Four of these a year hold two small aluminium plates apart, one above the other. The lower plate carries two motors, the upper one their encoders.

- The plates' facing sides must be 70 mm apart, and parallel, since each encoder is coupled to its motor's shaft.
- M3 screws come through both plates and reach up to 7.1 mm into the pillar.
- The tightest place is 17.4 mm from the axis of a motor 25 mm in diameter, and 4.5 mm from the plate's edge.
- The encoders weigh under 15 g each. A bundle of leads is tied to one pillar.

Dry laboratory air, no heat to speak of.

The load is slight, so length and room decide. All four must be equally long to keep the plates parallel. I turn them from 6061-T6 bar and face both ends to 70 mm.

A diameter of 8 mm stays inside the plate's edge by 0.5 mm and clears the motor by 17.4 - 12.5 - 4 = 0.9 mm. It also gives each plate a broad ring to sit on round the screw.

Both ends have an M3 thread 10 mm deep, with the core drilled 1.5 mm further. The longest screw, at 7.1 mm, therefore never bottoms. With both ends alike, a pillar fits either way up and at any of the four places.

The part in build123d (millimetres):

```python
"""Tower pillar."""

from build123d import *

TOWER_PILLAR_D, TOWER_PILLAR_L, TOWER_THREAD = 8, 70, 10
PITCH = {2: 0.4, 3: 0.5, 4: 0.7, 5: 0.8, 6: 1, 12: 1.5}
UP = (Align.CENTER, Align.CENTER, Align.MIN)
DOWN = (Align.CENTER, Align.CENTER, Align.MAX)
Z = Vector(0, 0, 1)


def seat(at, out, along=None):
    return Plane(origin=at, x_dir=along, z_dir=out).location


def tapped(d, depth):
    """A blind thread, with its core drilled three pitches further."""
    Cylinder(d / 2, depth, align=DOWN, mode=Mode.SUBTRACT)
    Cylinder((d - PITCH[d]) / 2, depth + 3 * PITCH[d], align=DOWN, mode=Mode.SUBTRACT)


d = TOWER_PILLAR_D
length = TOWER_PILLAR_L
thread = TOWER_THREAD

with BuildPart() as post:
    Cylinder(d / 2, length, align=UP)
    with Locations(seat(Z * length, Z), seat((0, 0, 0), -Z)):
        tapped(3, thread)

result = post.part
```
